We need the panel that closes the palm of a prosthetic hand, including the web between thumb and index that a grasped object presses on. Datum: the wrist axis is z, up to the thumb; y is negative toward the fingers, x negative out of the palm.

- Four frame posts for 2.2 mm screws driven from the palm, at (y, z): −20, −27.5 and −52, −51.5 (tops at x −15); −66.8, −28.6 (x −21.5); −17.5, 9 (x −27).
- A frame tenon pointing out of the palm to x −32: y −69 to −64.6, z 2.5 to 8.
- A servo case, x −22.5 to −10.5, y −65.8 to −43.3, z −21 to 2.
- The thumb's base turns within 13.2 mm of a line along y at x −36.5, z 5, from y −63 to −25; behind it only its axle's head, 11.4 mm across, goes on to y −23.7. Its tendon's sheath, 2.2 mm thick, leaves that head and bends in to (−24, −13, 2.5).
- A rubber pad, 24 × 11 mm, on the web near (−35, −70, −5), over a force sensor of 10 × 0.5 mm with a lead. The lead's coupling, 6 × 4 × 7 mm, is glued to the panel's inside: x −22 to −18, y −61 to −54, z −38.5 to −32.5.
- The back cover, which carries on the same outer skin: it reaches to x −9, and above z 13 to x −26.5.

The pad takes 20 N, with peaks of 30 N. Ten a year.

Most of this panel only closes the palm, but the web carries 30 N beside a large opening for the thumb. Held by the screws alone, the web would be a cantilever past that opening. So I hold it at both ends: its upper end has a mortise that pushes over the frame's tenon with 0.1 mm all round, and its root runs into the wall near the third screw.

The general wall is 1.7 mm. Along the thumb's opening it grows inward to as much as 4 mm, and is cut back where the servo's case stands. The web itself is 6.6 mm thick with well-rounded edges.

Powder-printed PA12 allows this changing wall and the hidden way for the sensor's lead in one piece. That 2.4 mm way runs along x at y −67, which leaves 1.9 mm over it. If it followed the pad's 20° slope, its last 4 mm would break out of the web's face toward the fingers, where the lead would lie bare. The sensor lies in a 0.5 mm recess, so the pad bears flat over it. Screw heads sink into 6.6 mm bosses with 1.6 mm under them. Where the rim would run out to a feather edge, I cut it blunt so that it forms in the powder.

The model, in CadQuery:

```python
"""Palm plate. Closes the palm. A land on the web carries the force sensor under the palm pad, and a seat inside its coupling"""

import math
import cadquery as cq

SWIVEL_X = -36.5
SWIVEL_Y = -48
SWIVEL_Z = 5
PLAY = 0.3
SLIP = 0.2
LAND_RIM = 0.4
PULLEY_FRONT = 9.5
PULLEY_WIDTH = 3.5
BEARING_WIDTH = 4
BEARING_GAP = 1.2
BLOCK_FRONT = PULLEY_FRONT + PULLEY_WIDTH + 0.5
BLOCK_LENGTH = 2 * BEARING_WIDTH + BEARING_GAP
STUB_END = BLOCK_FRONT + BLOCK_LENGTH + 0.1
AXLE_HEAD_D = 11.4
AXLE_HEAD = 1.5
HAND_RINGS = {
    -1: [(18, -5), (16.5, 9), (10, 22), (0, 27), (-10, 23), (-16.5, 12), (-18.5, 0), (-19, -13), (-15, -27), (-1, -35), (12, -28), (17, -17)],
    -14: [(18.5, -6), (17, 9), (10, 21.5), (-3, 25.5), (-19, 20.5), (-30, 8), (-27, -4), (-22, -16), (-17, -30), (-2, -37.5), (11.5, -30), (17, -18)],
    -27: [(19, -9), (17, 8), (9, 20), (-10, 23.5), (-34, 20), (-49, 6), (-38, -9), (-25, -21), (-18, -36), (-2, -44), (11, -36), (17, -23)],
    -40: [(19, -12), (17, 6), (9, 18), (-11, 22.5), (-33, 20), (-46, 5), (-37, -12), (-26, -28), (-19, -46), (-3, -55), (10, -46), (17, -30)],
    -54: [(19, -16), (17, 4), (9, 16.5), (-8, 20.5), (-25, 18), (-35, 5), (-30, -13), (-26, -33), (-19, -56), (-5, -65), (8.5, -55.5), (16.5, -37)],
    -68: [(18.5, -20), (16.5, 2), (10, 14.5), (-4, 18), (-21, 15.5), (-28, 4), (-26.5, -14), (-24.5, -35), (-19, -60), (-5, -67), (9.6, -61), (16.3, -41)],
    -84: [(17.5, -20), (15.5, 2), (10.5, 13.5), (-2, 16.5), (-17, 14.5), (-24, 3), (-23, -14), (-22, -36), (-19, -60), (-5, -67.4), (10.6, -62.6), (16.3, -41)],
}
HAND_WALL = 1.7
HAND_RIM = [(-10.5, 32, 0), (-10, 16, 8), (-4, 3, 2), (-12.8, 0, 2), (-12.8, -11, 5), (-6, -21, 3), (-15.5, -27, 3), (-15.5, -72, 0), (-69, -72, 0), (-71.5, -62, 4), (-81.5, -53, 5),
            (-79.5, -45, 3), (-81, -35, 12), (-80.5, -26, 8), (-79, -16, 12), (-81, -6, 12), (-81.5, 6, 8), (-77, 15, 6), (-77, 32, 0)]
BACK_PART = [(30, 40, 0), (-26.5, 40, 0), (-26.5, 13, 0), (-9, 13, 2), (-9, -80, 0), (30, -80, 0)]
THUMB_WINDOW = [(-70, -25, 0), (-23, -25, 4), (-26.5, -50, 20), (-26.5, -90, 0), (-70, -90, 0)]
THUMB_POCKET_R, WINDOW_LOW, PALM_START, PALM_END = 13.2, -16, -12, -70.5
RIM_LAND, NOTCH_LAND, LAND_DEPTH = [(-22, 13.5, 0), (-24.5, 9, 10), (-25.5, 5, 0), (-20, 5, 0), (-20, 13.5, 0)], (-33.8, 3, 5.2), 8
WEB_AT, WEB_REACH, WEB_HEIGHT, WEB_THICK = (-27, -66.8, -6), 13.5, 17, 6.6  # the web between thumb and index
SILL_WALL, SILL_LOW, SILL_FACE = 4, -32, -21.5  # under the web and the thumb's window the palm plate is thicker inside: its wall, its lower edge, and its face on the nearest post
PALM_SCREWS = [(-20, -27.5, -15), (-52, -51.5, -15), (-66.8, -28.6, SILL_FACE), (-17.5, 9, -27)]  # (y, z, x of the post's top)
PALM_PAD_TURN = math.radians(20)
PALM_PAD_SEAT = cq.Plane(
    origin=(-34.9, -70, -5),
    xDir=(math.cos(PALM_PAD_TURN), -math.sin(PALM_PAD_TURN), 0),
    normal=(-math.sin(PALM_PAD_TURN), -math.cos(PALM_PAD_TURN), 0),
)
PALM_PAD = (24, 11, 5)  # on the web, where a grasped thing comes to rest
SENSOR_D, SENSOR_THICK, SENSOR_WAY, SENSOR_WAY_D = 10, 0.5, (-5.5, -3.2), 3  # the start of its lead's way through the web: along the pad, and under it
SHEATH_ROOM = ((12, 39, -3), 8)  # behind the thumb's axle: its far end, and its diameter
ARCH_FOOT, WEB_TENON_END, WEB_TENON = 2.5, -32, (8, 4.4, 5.5)  # the tenon's length, width and height
HAND_SERVO_X, HAND_SERVO_Z = -16.5, -4
COUPLING = (6, 4, 7, 5, 4)
SENSOR_COUPLING = (-20, -54, -35.5)
SERVO_LENGTH = 23
SERVO_WIDTH = 12
SERVO_BELOW = 16
SERVO_ABOVE = 6.5
SERVO_OFFSET = 5.5
SPOOL_GROOVE = 13
SCREW_CLEAR = 2.4
SCREW_SINK_D = 4.6
BOSS_D = 6.6
SEAT_THICK = 1.6
SWIVEL = (SWIVEL_X, SWIVEL_Y, SWIVEL_Z)
HAND_SERVO = cq.Plane(
    origin=(HAND_SERVO_X, SWIVEL_Y + PULLEY_FRONT + PULLEY_WIDTH / 2 - SPOOL_GROOVE, HAND_SERVO_Z),
    xDir=(0, 0, -1),
    normal=(0, 1, 0),
)


def prism(corners, plane="XY", start=-300, end=300, grow=0):
    """An outline through corners (u, v, radius), grown all round and drawn along the plane's normal."""
    points, runs = [cq.Vector(u, v) for u, v, _ in corners], []
    hand = math.copysign(1, sum(a.cross(b).z for a, b in zip(points, points[1:] + points[:1])))
    for k, (p, (_, _, r)) in enumerate(zip(points, corners)):
        before, after = points[k - 1] - p, points[(k + 1) % len(points)] - p
        a, b = before.normalized(), after.normalized()
        half, inward, convex = a.getAngle(b) / 2, (a + b).normalized(), hand * math.copysign(1, b.cross(a).z)
        room = 0.49 * min(before.Length, after.Length)
        p = p - inward * (convex * grow / math.sin(half))
        r = min(r, room * math.tan(half)) + convex * grow if r else 0
        runs.append([p + a * (r / math.tan(half)), p + inward * (r / math.sin(half) - r), p + b * (r / math.tan(half))] if r > 0 else [p])
    sketch = cq.Workplane(plane).workplane(offset=start).moveTo(runs[0][0].x, runs[0][0].y)
    for k, run in enumerate(runs):
        if k:
            sketch = sketch.lineTo(run[0].x, run[0].y)
        if len(run) > 1:
            sketch = sketch.threePointArc(run[1], run[2])
    return sketch.close().extrude(end - start)


def oblong(u0, u1, v0, v1, r=0):
    return [(u0, v0, r), (u1, v0, r), (u1, v1, r), (u0, v1, r)]


def brick(x0, x1, y0, y1, z0, z1):
    return cq.Workplane("XY", origin=(x0, y0, z0)).box(x1 - x0, y1 - y0, z1 - z0, centered=False)


def rod(a, b, d):
    a, b = cq.Vector(a), cq.Vector(b)
    return cq.Workplane(cq.Plane(origin=a, normal=b - a)).circle(d / 2).extrude((b - a).Length)


def peg(seat, d, z0, z1):
    """A cylinder on a seat's own axis."""
    return cq.Workplane(seat).workplane(offset=z0).circle(d / 2).extrude(z1 - z0)


def across_y(corners, y0, y1, grow=0):
    """An outline in (x, z), from y0 to y1."""
    return prism(corners, "XZ", -y1, -y0, grow)


def skin(rings):
    """A smooth solid through rings of points."""
    wires = []
    for ring in rings:
        count = len(ring) // 2
        way = lambda k: ((ring[(k + 1) % len(ring)] - ring[k - 1]) * 8 - ring[(k + 2) % len(ring)] + ring[k - 2]) * (1 / 12)
        wires.append(cq.Wire.assembleEdges([
            cq.Edge.makeSpline(
                (ring + ring[:1])[k:k + count + 1],
                tangents=[way(k), way((k + count) % len(ring))],
                parameters=list(range(count + 1)),
                scale=False,
            )
            for k in (0, count)
        ]))
    return cq.Workplane(obj=cq.Solid.makeLoft(wires))


def inset(rings, wall):
    """Rings that lie across Y, moved in by a wall measured square to the skin."""
    moved = []
    for i, ring in enumerate(rings):
        before, after = rings[max(i - 1, 0)], rings[min(i + 1, len(rings) - 1)]
        middle = sum(ring, cq.Vector()) * (1 / len(ring))
        moved.append([])
        for k, p in enumerate(ring):
            at = lambda step: ring[(k + step) % len(ring)]
            normal = ((at(1) - at(-1)) * 8 - at(2) + at(-2)).cross(after[k] - before[k]).normalized()
            flat = cq.Vector(normal.x, 0, normal.z)
            moved[-1].append(p - flat * (math.copysign(1, flat.dot(p - middle)) * wall / flat.Length ** 2))
    return moved


def hand_skin(wall=0):
    return skin(inset([[cq.Vector(x, y, z) for x, z in ring[9:] + ring[:9]] for y, ring in HAND_RINGS.items()], wall))


def palmward(x, y, z):
    """A seat whose screw is driven from the palm side."""
    return cq.Plane(origin=(x, y, z), xDir=(0, 0, 1), normal=(-1, 0, 0))


def web_mortise():
    """The mortise in the web for the frame's tenon, which bears on the mortise's floor."""
    length, width, height = WEB_TENON
    corners = oblong(WEB_AT[1] - width / 2, WEB_AT[1] + width / 2, ARCH_FOOT, ARCH_FOOT + height, 0.8)
    return prism(corners, "YZ", WEB_TENON_END, WEB_TENON_END + length, SLIP / 2)


def thumb_web():
    return (
        cq.Workplane("XZ")
        .ellipse(WEB_REACH, WEB_HEIGHT)
        .extrude(WEB_THICK / 2, both=True)
        .faces("|Y")
        .edges()
        .fillet(WEB_THICK / 2 - 0.5)
        .intersect(brick(-20, 2, -10, 10, -20, 20))
        .translate(WEB_AT)
    )


def palm_pad_corners():
    length, width, corner = PALM_PAD
    return oblong(-width / 2, width / 2, -length / 2, length / 2, corner)


def palm_sill():
    """What the palm plate keeps inside its wall, to carry the web's root to the screws. It clears the servo's case."""
    corners = oblong(SERVO_OFFSET - SERVO_LENGTH / 2, SERVO_OFFSET + SERVO_LENGTH / 2, -SERVO_WIDTH / 2, SERVO_WIDTH / 2, 1)
    case = prism(corners, HAND_SERVO, -SERVO_BELOW - 2 * PLAY, SERVO_ABOVE, 2 * PLAY)
    return brick(-60, SILL_FACE, PALM_END - 1, PALM_START, SILL_LOW, WINDOW_LOW).cut(hand_skin(SILL_WALL)).cut(case)


behind_web, (along, under), (width, height, length, _, _) = WEB_AT[1] + WEB_THICK / 2 + PLAY, SENSOR_WAY, COUPLING
part = (
    hand_skin()
    .union(thumb_web())
    .intersect(prism(HAND_RIM, "YZ"))
    .cut(across_y(BACK_PART, -100, 10, PLAY))
    .intersect(brick(-60, 60, PALM_END, PALM_START, -80, 60))
    .cut(hand_skin(HAND_WALL).cut(palm_sill()))
)

# The room that the thumb's base turns in, and that its sheath bends in.
part = part.cut(prism([(x, max(y, behind_web), r) for x, y, r in THUMB_WINDOW], "XY", WINDOW_LOW, 40))
for a, b, d in [
    ((0, behind_web - SWIVEL_Y, 0), (0, BLOCK_FRONT + BLOCK_LENGTH + 0.5, 0), 2 * THUMB_POCKET_R),
    ((0, BLOCK_FRONT, 0), (0, STUB_END + AXLE_HEAD + 0.5, 0), AXLE_HEAD_D + 1),
    ((0, STUB_END, 0), *SHEATH_ROOM),
]:
    part = part.cut(rod(a, b, d).translate(SWIVEL))

x, z, d = NOTCH_LAND
part = (
    part.cut(across_y(RIM_LAND, PALM_START - LAND_DEPTH, 0))
    .cut(rod((x, PALM_START - LAND_DEPTH, z), (x, 0, z), d))
    .cut(brick(-60, 0, behind_web, SWIVEL_Y, WINDOW_LOW, 40))
    .union(prism(palm_pad_corners(), PALM_PAD_SEAT, under - 1, 0, LAND_RIM))
    .cut(prism(palm_pad_corners(), PALM_PAD_SEAT, 0, 4, LAND_RIM + 1))
)

inside = hand_skin(HAND_WALL / 2)
x, y, z = SENSOR_COUPLING
part = part.union(brick(x - 10, x - height / 2, y - length, y, z - width / 2, z + width / 2).intersect(inside))
for y, z, top in PALM_SCREWS:
    seat = palmward(top, y, z)
    part = (
        part.union(peg(seat, BOSS_D, 0, 20).intersect(inside))
        .cut(peg(seat, SCREW_CLEAR, 0, SEAT_THICK))
        .cut(peg(seat, SCREW_SINK_D, SEAT_THICK, 30))
    )

part = part.cut(web_mortise()).cut(peg(PALM_PAD_SEAT, SENSOR_D + SLIP, -SENSOR_THICK, 0))
part = part.cut(
    cq.Workplane(PALM_PAD_SEAT)
    .workplane(offset=under - 0.5)
    .center(0, along)
    .circle(SENSOR_WAY_D / 2)
    .extrude(0.5 - under)
)
start = PALM_PAD_SEAT.toWorldCoords((0, along, under))
part = part.cut(rod(start - cq.Vector(1, 0, 0), start + cq.Vector(15, 0, 0), SENSOR_WAY_D - 0.6))  # along x: on the pad's slope it would break out of the web's face

result = part
```
